A child presses this end of a toy stethoscope on a doll's chest. It needs a flat, smooth face, and something for small fingers to hold behind it.

Its only neighbour is the cord, soft braided cotton 4 mm across. The cord should leave sideways, parallel to the flat face, so that the piece lies flat on the doll and on its shelf. The piece is small enough to be a choking hazard on its own, so the cord must stay in under a 90 N pull.

It gets dropped often and sometimes chewed. We make 10,000 stethoscopes a year, with one of these on each.

The shape is two rounds on one axis, so it is turned in one piece from beech: a disc 27 mm across and 7 mm thick, and behind it a boss 14 mm across and 9 mm high. The disc is the face for the doll, and the boss is the finger grip.

The boss also holds the cord. A 4.1 mm socket enters its side halfway up, parallel to the face, with about 2.5 mm of wood above it and more below, where the disc is. It is 8 mm deep, which is 1 mm past the axis and leaves 6 mm behind it. At 90 N the glue carries 90/(π x 4 x 8) = 0.9 MPa. That is the figure to prove in a pull test.

The boss's top edge is rounded by 2 mm and the disc's edges by 1 mm. Clear varnish covers the outside, but not the socket, where the glue needs bare wood.

The model, in CadQuery:

```python
"""Chest piece."""

import cadquery as cq

EDGE = 1
SOFT_EDGE = 2
GLUE = 0.1
SPIGOT_L = 8
CORD_D = 4
CHEST_D = 27
CHEST_T = 7
CHEST_BOSS_D, CHEST_BOSS_H = 14, 9
CHEST_CORD_Z = CHEST_T + CHEST_BOSS_H / 2


def billet(d, length, top=EDGE, bottom=EDGE):
    """A round body on z = 0 with rounded ends."""
    body = cq.Workplane("XY").circle(d / 2).extrude(length)
    for end, radius in ((">Z", top), ("<Z", bottom)):
        if radius:
            body = body.faces(end).edges().fillet(radius)
    return body


bore = (
    cq.Workplane("XZ", origin=(0, -CHEST_BOSS_D / 2, CHEST_CORD_Z))
    .circle((CORD_D + GLUE) / 2)
    .extrude(-SPIGOT_L)
)

chest = (
    billet(CHEST_D, CHEST_T)
    .union(billet(CHEST_BOSS_D, CHEST_T + CHEST_BOSS_H, top=SOFT_EDGE, bottom=0))
    .cut(bore)
)

result = chest
```
